A 2 kg battery, 151 mm long, 98 wide and 95 high, lies lengthwise on a robot's steel chassis. Your part locates it there and stops it from sliding forward or back.

From the battery's centre on the chassis top: M4 threads are at ±50 mm lengthwise and ±28 mm across. A foam pad, 146 × 94 mm and 4 mm thick when squeezed, goes between battery and part, with 10 mm holes over the screws. A steel strap crosses over the battery, 24 mm ahead of centre. Its legs run down to the chassis 49.5 mm to each side and hold the battery down and sideways, so stay inside them.

For a change, the battery is lifted 60 mm and drawn out backward. The worst load is a knock against a door frame, taken as 5 g: 100 N lengthwise. Dry indoor air. Quantity: 1,000 a year.

Two upright lips joined by a floor do the whole job, and that is one strip of sheet with two bends. Laser-cut DC01 steel, 1.52 mm thick, needs no tool; zinc plating keeps it from rusting.

The lips stand 152 mm apart, which gives the battery 0.5 mm at each end. They are 25 mm high: enough to catch it well above the pad, and easily cleared by a 60 mm lift. If the whole 100 N acts at a lip's top edge, the bend sees 100 × 23.5 / 36 mm³ = 65 MPa, under half of what the steel bears.

The strip is 94 mm wide, as wide as the pad, and so stays inside the strap's legs. The sides need no lips, because the strap guards them. Four 4.5 mm holes take the screws, whose heads sink into the pad's holes. The lips' upper corners are rounded to 6 mm, so they don't cut hands or the battery's case.

The part in build123d (millimetres):

```python
"""Battery tray."""

import math
from build123d import *

TRIM_WALL = 2  # small mouldings


def corners(w, h, x=0, y=0):
    return [(x + i * w / 2, y + k * h / 2) for i in (1, -1) for k in (1, -1)]


LEFT = (0, 1, 0)
PLATE_T, FORK_T, BRACKET_T, TRAY_T = 4.76, 3.04, 2.66, 1.52  # steel sheet
NECK_PLATE_T, PANEL_T = 3.04, 2.28  # aluminium sheet
CLEAR_M4 = 4.5
WHEEL_D = 125
TRACK = 198
AXLE_Z = WHEEL_D / 2
CHASSIS_Z = 88
CHASSIS_TOP = CHASSIS_Z + PLATE_T
WHEEL_MID = 43
DRIVE_Y = TRACK / 2 - WHEEL_MID  # inner face of a drive bracket
DRIVE_BRACKET_FOOT = DRIVE_Y + 24
DRIVE_BRACKET_DROP = 26
BATTERY = (151, 98, 95)
BATTERY_X = -42
PAD_FITTED = 4
PAD = (146, 94, 3)
TRAY_SCREWS = corners(100, 56, BATTERY_X)
STRAP_END = 72
POST = 19.05
POST_X = -42
SHOULDER_Y = 100
SERVO_Y = 40.6
SCREEN_TILT = 13.5
SCREEN = Plane((125, 0, 313), LEFT, (math.cos(math.radians(SCREEN_TILT)), 0, math.sin(math.radians(SCREEN_TILT))))
DISPLAY_DEPTH = 22
CARRIER_X = 120
UPPER_TAB_X = 74
NECK_Z = 460
NECK_OUTLINE = [(100, 100), (44, 100), (30, 84), (-58, 84), (-74, 56)]
NECK_SHAFT_Z = (432, 539)
NOD_Z = 607
NOD_STOP, NOD_BRACKET_Y, NOD_BRACKET_W, NOD_SHELF_W = 16, 57.5, 24, 36
NOD_LUG = (35, 14)
NOD_LUG_Z = 560.5
YOKE_Z = NECK_SHAFT_Z[1] + TRIM_WALL
YOKE_Y = 28.7
FRAME_X = 68
FRAME_Y = 50.5
FRAME_H = 50


def carrier_x(z):
    """The middle of the carrier's leaning face at a height."""
    lean = math.radians(SCREEN_TILT)
    return SCREEN.origin.X - (DISPLAY_DEPTH + PANEL_T / 2) / math.cos(lean) - (z - SCREEN.origin.Z) * math.tan(lean)


CARRIER_KNEE = SCREEN.origin.Z + (carrier_x(SCREEN.origin.Z) - CARRIER_X + PANEL_T / 2) / math.tan(math.radians(SCREEN_TILT))
TRAY_HALF, STRAP_HALF = BATTERY[0] / 2 + 0.5 + TRAY_T / 2, BATTERY[1] / 2 + 0.5 + TRAY_T / 2
STRAP_TOP = TRAY_T + PAD_FITTED + BATTERY[2] + TRAY_T / 2
SHOULDER_WEB = POST_X + POST / 2 + FORK_T / 2
NOD_SHELF = NOD_Z - FRAME_H / 2 / math.cos(math.radians(NOD_STOP)) - NOD_SHELF_W / 2 * math.tan(math.radians(NOD_STOP)) - FORK_T / 2
PROFILES = {
    "drive bracket": (Plane.YZ, BRACKET_T, [(DRIVE_Y + BRACKET_T / 2, AXLE_Z - DRIVE_BRACKET_DROP), (DRIVE_Y + BRACKET_T / 2, CHASSIS_Z - BRACKET_T / 2), (DRIVE_BRACKET_FOOT, CHASSIS_Z - BRACKET_T / 2)]),
    "battery tray": (Plane.XZ, TRAY_T, [(-TRAY_HALF, 25), (-TRAY_HALF, TRAY_T / 2), (TRAY_HALF, TRAY_T / 2), (TRAY_HALF, 25)]),
    "battery strap": (Plane.YZ, TRAY_T, [(-STRAP_END, TRAY_T / 2), (-STRAP_HALF, TRAY_T / 2), (-STRAP_HALF, STRAP_TOP), (STRAP_HALF, STRAP_TOP), (STRAP_HALF, TRAY_T / 2), (STRAP_END, TRAY_T / 2)]),
    "shoulder bracket": (Plane.XY, FORK_T, [(26, SHOULDER_Y + FORK_T / 2), (SHOULDER_WEB, SHOULDER_Y + FORK_T / 2), (SHOULDER_WEB, SERVO_Y + FORK_T / 2), (42, SERVO_Y + FORK_T / 2)]),
    "screen carrier": (Plane.XZ, PANEL_T, [(CARRIER_X - 26, CHASSIS_TOP + PANEL_T / 2), (CARRIER_X - PANEL_T / 2, CHASSIS_TOP + PANEL_T / 2), (CARRIER_X - PANEL_T / 2, CARRIER_KNEE),
                                           (carrier_x(NECK_Z - PANEL_T / 2), NECK_Z - PANEL_T / 2), (38, NECK_Z - PANEL_T / 2)]),
    "neck plate": (Plane.XZ, NECK_PLATE_T, [(NECK_OUTLINE[-1][0], NECK_Z + NECK_PLATE_T / 2), (UPPER_TAB_X - NECK_PLATE_T / 2, NECK_Z + NECK_PLATE_T / 2), (UPPER_TAB_X - NECK_PLATE_T / 2, NECK_Z - 24)]),
    "yoke": (Plane.YZ, FORK_T, [(-YOKE_Y - FORK_T / 2, NOD_Z + 7), (-YOKE_Y - FORK_T / 2, YOKE_Z + FORK_T / 2), (YOKE_Y + FORK_T / 2, YOKE_Z + FORK_T / 2), (YOKE_Y + FORK_T / 2, NOD_Z + 42)]),
    "nod bracket": (Plane.YZ, FORK_T, [(YOKE_Y + 1.5 * FORK_T, NOD_LUG_Z - NOD_LUG[1] / 2), (YOKE_Y + 1.5 * FORK_T, NOD_SHELF), (NOD_BRACKET_Y + FORK_T / 2, NOD_SHELF),
                                       (NOD_BRACKET_Y + FORK_T / 2, NOD_Z + NOD_BRACKET_W / 2)]),
    "head frame": (Plane.XY, PANEL_T, [(-37, FRAME_Y - PANEL_T / 2), (FRAME_X - PANEL_T / 2, FRAME_Y - PANEL_T / 2), (FRAME_X - PANEL_T / 2, PANEL_T / 2 - FRAME_Y), (-37, PANEL_T / 2 - FRAME_Y)]),
}


def bent(name, width):
    """A strip of a width, bent to a profile."""
    plane, t, points = PROFILES[name]
    with BuildPart() as strip:
        with BuildSketch(plane):
            with BuildLine(mode=Mode.PRIVATE) as middle:
                FilletPolyline(*points, radius=1.5 * t)
            trace(middle.edges(), line_width=t)
        extrude(amount=width / 2, both=True)
    return strip.part


with BuildPart() as tray:
    add(bent("battery tray", PAD[1]))
    fillet(tray.edges().filter_by(Axis.X).group_by(Axis.Z)[-1], 6)
    with Locations(*[(x - BATTERY_X, y) for x, y in TRAY_SCREWS]):
        Hole(CLEAR_M4 / 2)

result = tray.part
```
